Where a rope ends on our flying camera, some spare optical fibre has to be stored. I need a ring to wind it on.

Take the ring's axis as datum. It sits against one face of a flat aluminium blade, 5.45 mm thick, whose upper edge runs 20 mm below the axis. The blade has two 3.4 mm holes at 6.5 mm left and right, 24.1 mm below the axis. M3 x 16 screws come through from the far side. The taut rope, 2.5 mm thick, runs under the ring along the blade: its middle is 30 mm below the axis and 4.55 mm from the face that the ring sits against.

The fibre cable is 2 mm thick and must not bend tighter than a 25 mm radius. It is held to the ring with a cable tie passed through the middle. The load is only the fibre and an occasional tug by hand. It hangs outdoors in sun and rain. We need 50 a year.

The bend limit sets the diameter. At 56 mm outside, the fibre lies at a radius of 28 mm, above the 25 mm limit. The 44 mm bore leaves a 6 mm wall and a wide opening for the tie.

The rope passes 30 - 28 - 1.25 = 0.75 mm under the ring, so the 2 mm fibre can't lie between them. The rope takes up the strip from 3.3 to 5.8 mm from the blade. All turns must therefore lie at least 7 mm from the blade, with one tie on the left and one on the right to keep them off the rope.

I choose black acetal because it is light, doesn't corrode and is smooth against the fibre's jacket. The ring is turned from tube and parted off, then drilled in a jig.

It is 24 mm wide. The screws reach 16 - 5.45 = 10.5 mm into it, so the M3 threads are 12 mm deep. They sit on a 25 mm radius, in the middle of the wall, with 1.5 mm of plastic on either side, and 1 mm where the mounting face is chamfered. That is enough for a part that carries only fibre.

The free end has 1 mm chamfers inside and out, so that neither fibre nor tie runs over a sharp edge there. A groove 3 mm wide and 1.5 mm deep runs round the outside, 16 mm from the mounting face. With the free end alone chamfered, the tie would still cross two sharp edges at the mounting face, and the fibre the two of the groove. All four therefore have 0.5 mm chamfers, which widen the groove to 4 mm at its mouth.

CAD program (build123d, mm):

```python
"""Fibre ring."""

from functools import cache
from math import cos, radians, sin, tan
from typing import NamedTuple
from build123d import *

PITCH = {2.5: 0.45, 3: 0.5, 4: 0.7, 5: 0.8, 6: 1}
RING_D = 56
RING_BORE = 44
RING_W = 24
RING_SCREW_ANGLES = (255, 285)
RING_GROOVE = (53, 16, 19)
RING_EDGE = 0.5  # chamfers at the mounting face and the groove, for tie and fibre


class Holes(NamedTuple):
    """Like holes that go into a face. kind: drill, flat (flat-bottomed), tap, ream or bore."""

    face: Plane
    points: list
    d: float
    depth: float
    kind: str = "drill"
    blind: bool = False
    fine: float = 0
    sink: float = 0
    point: float = 140

    @property
    def pitch(self):
        return self.fine or PITCH[self.d]

    @property
    def drill_d(self):
        return round(self.d - 0.21, 1) if self.kind == "ream" else round(self.d - (self.pitch if self.kind == "tap" else 0), 2)

    @property
    def drill_depth(self):
        return self.depth + (3 * self.pitch if self.blind and self.kind == "tap" else 0)


DOWN = (Align.CENTER, Align.CENTER, Align.MAX)
CUT = Mode.SUBTRACT


def polar(r, angle):
    return r * cos(radians(angle)), r * sin(radians(angle))


def from_below(z, points, *sizes, **more):
    return Holes(Plane((0, 0, z), (1, 0, 0), (0, 0, -1)), [(x, -y) for x, y in points], *sizes, **more)


def seats(holes, rise=0):
    return [holes.face.location * Pos(x, y, rise) for x, y in holes.points]


def drill(*sets):
    """Cuts holes in the part that is being built."""
    for h in sets:
        with Locations(*seats(h)):
            Cylinder(h.d / 2, h.depth, align=DOWN, mode=CUT)
            if h.sink:
                Cone(h.d / 2 - 0.1, h.sink / 2, (h.sink - h.d) / 2 + 0.1, align=DOWN, mode=CUT)
            if h.drill_depth > h.depth:
                Cylinder(h.drill_d / 2, h.drill_depth, align=DOWN, mode=CUT)
        if h.blind and h.kind in ("drill", "tap", "ream"):
            with Locations(*seats(h, -h.drill_depth)):
                Cone(0, h.drill_d / 2, h.drill_d / 2 / tan(radians(h.point / 2)), align=DOWN, mode=CUT)


def outline(points, r=0):
    clockwise = sum(a[0] * b[1] - a[1] * b[0] for a, b in zip(points, [*points[1:], points[0]])) < 0
    with BuildSketch() as s:
        Polygon(*(points[::-1] if clockwise else points), align=None)
        if r:
            fillet(s.vertices(), r)
    return s.sketch


def turned(*profile):
    """A round body through (diameter, z) points."""
    with BuildPart() as part:
        revolve(outline([(d / 2, z) for d, z in profile]).moved(Plane.XZ.location).faces(), Axis.Z)
    return part.part


def sleeve(bore, d, start, end):
    return turned((bore, start), (d, start), (d, end), (bore, end))


RING_SCREWS = [polar((RING_D + RING_BORE) / 4, angle) for angle in RING_SCREW_ANGLES]
RING_HOLES = from_below(0, RING_SCREWS, 3, 12, "tap", True)


@cache
def make_fibre_ring():
    """Stores the spare fibre behind the rope's terminal. The turns of fibre are left out"""
    with BuildPart() as part:
        add(sleeve(RING_BORE, RING_D, 0, RING_W))
        chamfer(part.edges().filter_by(GeomType.CIRCLE).group_by(Axis.Z)[-1], 1)
        chamfer(part.edges().filter_by(GeomType.CIRCLE).group_by(Axis.Z)[0], RING_EDGE)
        (d, start, end), flare = RING_GROOVE, 2 * RING_EDGE  # the groove's cutter flares at 45 degrees, to beyond the outside
        add(turned((d, start), (RING_D - flare, start), (RING_D + flare, start - flare), (RING_D + flare, end + flare), (RING_D - flare, end), (d, end)), mode=CUT)
        drill(RING_HOLES)
    return part.part


result = make_fibre_ring()
```
